We want a cover for the electronics box on a crop sprayer that flies. It will be opened in the field for fuses, and it is hosed down with the rest of the machine.

The box is 120 by 100 mm outside, with 5 mm corner radii and 2 mm walls. Its rim carries a foam gasket 2 mm wide and 1.5 mm thick, to be squeezed to 1 mm. Four posts inside the corners, at ±55 and ±45 mm from the centre, rise to exactly that height and act as stops. They take 2.9 mm tapping screws. Below the stops the posts are 8 mm across. The upper 5 mm inside the box is otherwise free.

Sun, vibration and pesticide mist are normal. Volume: 100 a year.

The seal depends on an even squeeze, so the lid has to stay flat between four corner screws. I make it a 2.5 mm plate, 120 by 100 mm, with four ribs on top, that rests on the posts and presses the gasket by the intended third at the corners.

Between the corners a plain plate would be too limp. Closed-cell foam squeezed by a third pushes back with about 0.05 N/mm², or 0.1 N per mm of rim. Over the 110 mm between screws, half the lid with its lip (about 100 mm⁴, at 1700 N/mm²) would bow 5 × 0.1 × 110⁴ / (384 × 1700 × 100) = 1.1 mm under that load. The foam eases as the lid lifts, so it would settle at 1.1 / (1 + 1.1 / 0.5), about 0.35 mm. That would leave some 0.15 mm of the 0.5 mm squeeze at the middle of the long sides, too little against a hose.

So the ribs are 3 mm wide and 12 mm high, straight above the lips and as long as they are. With a rib, half the lid has about 2050 mm⁴ and bows 0.055 mm under the same load. The 10 mm of bare plate between each rib's end and the screw, taken as 15 mm wide, adds 0.05 mm. The foam eases the sum to about 0.09 mm, which leaves some 0.4 mm of squeeze. The ribs add about 12 g.

Four lips, 1.5 mm thick and 3 mm deep, drop inside the walls with 0.3 mm of play. They centre the lid on the gasket before any screw is in, which helps in the field. They are 90 and 70 mm long and so end 6 mm before the corner posts. Screw holes are 3.2 mm, and a 1 mm chamfer takes the sharp edge off the top. The holes lie inside the gasket, so water could run in past bare screws. Each screw therefore has a rubber-faced sealing washer, 7 mm across, under its head; the chamfer leaves 8 mm of flat for it. The washer takes up about 1.5 mm, so the screws are 13 mm long and reach 9 mm into the posts, whose pilot holes are 10 mm deep.

PA12 printed from powder resists the chemicals and needs no mould, which 100 lids a year would not repay.

The part in OpenSCAD (millimetres):

```openscad
// Control box lid.

$fn = 96;
eps = 0.01;

BOX_SIZE = [120, 100, 48];
BOX_WALL = 2;
LID_SCREWS = [for (x = [-55, 55], y = [-45, 45]) [x, y]];

LID_T = 2.5;
RIB_W = 3;
RIB_H = 12;
CORNER_R = 5;
CHAMFER = 1;
LIP_W = 1.5;
LIP_H = 3;

length = BOX_SIZE[0];
width = BOX_SIZE[1];
lip = BOX_WALL + 0.3;
rib = lip + (LIP_W - RIB_W) / 2;  // centred above the lip

module outline(inset = 0) {
    offset(r = CORNER_R - inset)
        square([length - 2 * CORNER_R, width - 2 * CORNER_R], center = true);
}

module plate() {
    hull() {
        linear_extrude(LID_T - CHAMFER) outline();
        linear_extrude(LID_T) outline(CHAMFER);
    }
}

// Four straight walls, their outer faces inset from the lid's edges.
module walls(inset, thickness, height) {
    for (a = [0, 180]) rotate(a) {
        translate([-45, width / 2 - inset - thickness, 0])
            cube([90, thickness, height]);
        translate([length / 2 - inset - thickness, -35, 0])
            cube([thickness, 70, height]);
    }
}

difference() {
    union() {
        plate();
        // lips that locate it, and ribs that keep it flat on its gasket
        translate([0, 0, -LIP_H]) walls(lip, LIP_W, LIP_H + eps);
        translate([0, 0, LID_T - eps]) walls(rib, RIB_W, RIB_H + eps);
    }
    // a sealing washer, 7 across, goes under each screw's head
    for (p = LID_SCREWS)
        translate([p[0], p[1], -eps]) cylinder(d = 3.2, h = LID_T + 2 * eps);
}
```
